A depth camera looks ahead through an opening in a robot's moulded nose, and the opening needs a pane. It should look dark from outside but pass the camera's light.

From the middle of the opening, in mm: it is 88 wide and 40 high with R5 corners. The wall is 3.5 thick, bows to R716 in plan and leans back by 0.9°. Inside, the wall is free for 10 beyond each end of the opening. The camera's flat front lies 13 behind the wall's outer face; its two lenses and projector, 12 across, are at x=−25, 0 and 25, at mid-height.

The nose brushes against racks and is wiped with cleaner. The pane goes in from behind, before the nose is fitted. 1,500 a year.

Knocks and a clear view together point to polycarbonate, tinted in the mass. The pane is moulded, as it has to follow the wall's bow and lean.

It is 3 mm thick and 0.25 mm smaller than the opening all round. Its face lies 0.8 mm behind the wall's, so an upright edge of a rack that scrapes along the nose touches the wall first. A level bar less than 40 mm high can still touch the pane: over the opening's 88 mm the nose bows out by 44² / (2 × 716) = 1.35 mm, so the pane's middle stands 0.55 mm proud of a straight line across the opening's ends. The pane must therefore move 1 mm further back, at the same thickness: its middle then lies 1.8 − 1.35 = 0.45 mm behind that line, and its back, at 4.8 mm, still runs into the ears, which can stay as they are.

Two ears hold it, one at each end. They are 2 mm thick and 30 mm high, and reach 7 mm behind the wall, which gives about 420 mm² for bonding. Their bonded faces lie outside the opening, so no glue comes before the lenses. A knock from the front presses the pane inward and so loads the bond; the ears have no other hold, and that needs a test. The ears end 5.5 mm behind the outer face, well clear of the camera.

The model, in CadQuery:

```python
"""Nose window. A tinted pane, bonded in from behind by the ears at its ends.
The origin is the robot's, on the floor; forward is -y and up is +z. The middle of the opening, on the wall's outer face, lies at (0, -561.35, 132).
Insets are measured back from y = -575."""

import cadquery as cq

LENGTH = 1150
END_R = 730
END_CENTRE = END_R - LENGTH / 2
WALL = 3.5
GAP = 0.5  # by which the pane is narrower and lower than the opening
SHELL_INSET = 14
SHELL_TOP = 161.5
SHELL_CHAMFER = 6
SHELL_DRAFT = 0.015
DIP_Z = 94
WINDOW_W, WINDOW_H, WINDOW_Z, WINDOW_R = 88, 40, 132, 5


def rounded(w, h, r):
    """A rounded block about the window's middle, running back from the nose's tip."""
    front = cq.Workplane("XZ", origin=(0, -LENGTH / 2, WINDOW_Z))
    return front.rect(w, h).extrude(-30).edges("|Y").fillet(r)


def bow(points, half_angle):
    """A section of insets and heights, turned about the centre of the nose's bow."""
    return (
        cq.Workplane("YZ")
        .polyline([(inset - LENGTH / 2, z) for inset, z in points])
        .close()
        .revolve(2 * half_angle, (END_CENTRE, 0), (END_CENTRE, 1))
        .rotate((0, END_CENTRE, 0), (0, END_CENTRE, 1), -half_angle)
    )


def shell_inset(z):
    return SHELL_INSET - SHELL_DRAFT * (SHELL_TOP - SHELL_CHAMFER - z)


def window_band(outer, inner):
    return bow([(shell_inset(z) + depth, z) for z, depth in ((DIP_Z, outer), (DIP_Z, inner), (SHELL_TOP, inner), (SHELL_TOP, outer))], 8)


ears = (
    rounded(WINDOW_W + 14, WINDOW_H - 2 * WINDOW_R, 3)
    .cut(rounded(WINDOW_W - 8, WINDOW_H, 1))
    .intersect(window_band(WALL + 0.05, WALL + 2))
)
window = (
    rounded(WINDOW_W - GAP, WINDOW_H - GAP, WINDOW_R)
    .intersect(window_band(0.8, WALL + 0.3))
    .union(ears)
)

result = window
```
